- Sits between a hand lever and the split sleeve that the lever clamps on a drilling machine's column.
- Datum: the column's axis. The sleeve's outside radius is 73 mm. The lever's screw axis passes 83 mm to one side of the column, and the lug's face lies 17 mm in front of the column's centre plane.
- The lever has an M10 stud 50 mm long and a flat foot 17.6 mm across. Its handle leaves the hub 32 mm above the foot, is 13.6 mm thick there, rises at 18 degrees, reaches 92 mm and must sweep a full circle.
- In the lug, the thread runs from 18.5 to 37.5 mm behind the face.
- Clear room on the lug: a 21 mm circle round the stud.
- Clamping pull: about 4600 N.
- Oil and chips; 400 a year.

Fitted straight to the lug, the lever fails twice. Its 50 mm stud would bottom in a thread that ends at 37.5 mm, and its handle would run about 6 mm into the sleeve. A plain ring 15 mm long cures both. The stud then reaches 35 mm, which leaves 16.5 mm in the thread and 2.5 mm to spare, and the handle passes the sleeve with about 8 mm of air.

The outside is 19 mm, a little more than the lever's foot and inside the 21 mm circle. The bore is 10.5 mm, so the stud turns freely. The foot bears on about 157 mm², and 4600 N makes 29 MPa there, which free-cutting steel carries easily. That steel suits the work: drill bright bar, part off, face the second end. The ring is blackened against rust.

CAD program (build123d, mm):

```python
"""Clamp spacer. Origin on the lever's screw axis, on the lug's face; z points toward the lever."""

from build123d import *

CLAMP_SPACER_D = 19
CLAMP_SPACER_BORE = 10.5
CLAMP_SPACER_L = 15


def outline(points, plane=Plane.XY):
    """A closed outline through (u, v) or (u, v, corner radius)."""
    with BuildSketch() as sketch:
        with BuildLine():
            Polyline(*[p[:2] for p in points], close=True)
        make_face()
        for u, v, radius in (p for p in points if len(p) > 2):
            fillet(sketch.vertices().sort_by_distance((u, v, 0))[0], radius)
    return plane * sketch.sketch


def oblong(u0, u1, v0, v1, radius=0):
    return [(u, v, radius) if radius else (u, v) for u, v in ((u0, v0), (u1, v0), (u1, v1), (u0, v1))]


def turned(profile, mode=Mode.ADD):
    """Revolves (radius, z) or (radius, z, corner radius) about z."""
    revolve(outline(profile, Plane.XZ), Axis.Z, mode=mode)


bore = CLAMP_SPACER_BORE
outside = CLAMP_SPACER_D
length = CLAMP_SPACER_L

with BuildPart() as ring:
    turned(oblong(bore / 2, outside / 2, 0, length))

result = ring.part
```
